A remote-controlled mulcher that gets stuck is winched out by a rope round a crossbar at its front. Two of these parts hold the bar's M16 bolt, 170 mm apart between centres. Each stands on a flat steel deck in front of an upright steel wall. From the corner between deck and wall, the bolt's axis lies 145 mm ahead and 34 mm up. The rope pulls forward with 6.4 kN, and if it slides to one end, one part takes it all. Mud and rain reach it. The yearly need is 240.

I cut it from 8 mm S355 plate by laser, hole included; nothing needs bending. The foot runs 175 mm along the deck and the back 98 mm up the wall, so the pull spreads over two long seams and the wall resists tipping.

The top is level at 58 mm round the bolt and then rises toward the wall, for a longer seam there. The hole is 17 mm, for clearance on M16. From its edge to the front there are 21.5 mm of metal. With the whole 6.4 kN on one lug, tearing out shears 2 x 21.5 x 8 = 344 mm², only 19 MPa, and the bolt presses on the hole with 50 MPa. Thinner plate would hold too, but 8 mm stands up better to a rope pulling aslant. The corners are rounded to 4 mm.

The model, in CadQuery:

```python
"""Tow lug.

y points to the machine's rear and z up. The origin is the machine's: the corner between deck and wall lies at y = ARCH_Y, z = DECK_Z.
"""

import cadquery as cq

CLEAR = {3: 3.4, 4: 4.5, 5: 5.5, 6: 6.6, 8: 9, 10: 11, 12: 13.5, 16: 17}  # clearance holes
DECK_Z = 232
ARCH_Y = -455
TOW_T = 8
TOW_PIN = (-600, 266)
TOW_OUTLINE = [(-630, DECK_Z), (-630, 290), (-560, 290), (ARCH_Y, 330), (ARCH_Y, DECK_Z)]


def make_tow_lug():
    return (
        cq.Workplane("YZ")
        .polyline(TOW_OUTLINE)
        .close()
        .extrude(TOW_T / 2, both=True)
        .edges("|X")
        .fillet(4)
        .faces(">X")
        .workplane(origin=(0, *TOW_PIN))
        .hole(CLEAR[16])
    )


result = make_tow_lug()
```
